A mast rises 400 mm when a turning screw drives a nut upward. This part links the nut to the mast's head. It must not turn, and it must end the travel both ways.

Heights are from its lower end.
- Below: a bronze nut with an M24 × 1.5 male thread 17 mm long and a 30 mm flange.
- Above: a plug with the same male thread on a 17 mm stem and a 30 mm collar, which meets the part at 542 mm.
- The screw, 15.9 mm across, passes up inside.
- Outside is a fixed tube with a 32 mm bore. A key in its wall, 8 mm wide and 28 long with round ends, reaches in to 12.6 mm from the axis. The key's centre stands at 443 mm with the mast down and at 43 mm with it up.
- Push: 600 N at most.

Greased and sheltered. Make 100 a year.

I use drawn 6061 tube, 30 mm outside and 22 inside. It matches the nut's flange, leaves 1 mm to the guard and clears the screw by 3 mm. Each end is bored and tapped M24 × 1.5 for 19 mm, with a short run-out behind the thread.

One milled keyway does both other jobs. It is 8.1 mm wide for the 8 mm key, and its floor lies 12.3 mm from the axis, 0.3 mm clear of the key. It runs from 29 to 457 mm, which is the 400 mm stroke plus the key's own length, so its round ends stop the mast at both limits. It begins 5 mm above the run-out of the lower thread.

Under the keyway 1.3 mm of wall is left. The whole section still has about 305 mm², so 600 N gives only 2 MPa. On the keyway's end the same force presses with about 34 MPa.

The model, in FreeCAD:

```python
"""Push tube."""

import FreeCAD as App
import Part
from FreeCAD import Vector

STROKE = 400
UPPER_Z = -28
UPPER_TUBE = (80, 5.5, 601)
FLANGE_Z = UPPER_Z + UPPER_TUBE[2]
PUSH_D = 30
PUSH_L = 542
PUSH_IN = [(24, 0, 19), (22.5, 19, 24), (22, 24, PUSH_L - 24), (22.5, PUSH_L - 24, PUSH_L - 19), (24, PUSH_L - 19, PUSH_L)]
PLUG_H = 6
FLANGE_SPIGOT = 30
PUSH_Z = FLANGE_Z - FLANGE_SPIGOT - PLUG_H - PUSH_L
MAST_KEY, MAST_KEY_Z, MAST_KEY_SEAT = (8, 7, 28), 438, 12.6  # the key's size, its centre's height and its reach from the axis; heights here start 5 above the part's lower end with the mast down, so 438 is the brief's 443
KEYWAY_Z = MAST_KEY_Z - STROKE / 2 - PUSH_Z


def slot(x, z, length, width):
    """An upright slot's face, square to the X axis, with its centre at height z."""
    r = width / 2
    low, high = z - length / 2 + r, z + length / 2 - r
    a, b = Vector(x, r, low), Vector(x, r, high)
    c, d = Vector(x, -r, high), Vector(x, -r, low)
    edges = [
        Part.LineSegment(a, b).toShape(),
        Part.Arc(b, Vector(x, 0, high + r), c).toShape(),
        Part.LineSegment(c, d).toShape(),
        Part.Arc(d, Vector(x, 0, low - r), a).toShape(),
    ]
    return Part.Face(Part.Wire(edges))


push = Part.makeCylinder(PUSH_D / 2, PUSH_L)
for diameter, low, high in PUSH_IN:
    push = push.cut(Part.makeCylinder(diameter / 2, high - low, Vector(0, 0, low)))
push = push.rotated(Vector(0, 0, 0), Vector(0, 0, 1), 180)

keyway = slot(MAST_KEY_SEAT - 0.3, KEYWAY_Z, STROKE + MAST_KEY[2], MAST_KEY[0] + 0.1)
push = push.cut(keyway.extrude(Vector(MAST_KEY[1], 0, 0)))

result = push
Part.show(result)
```
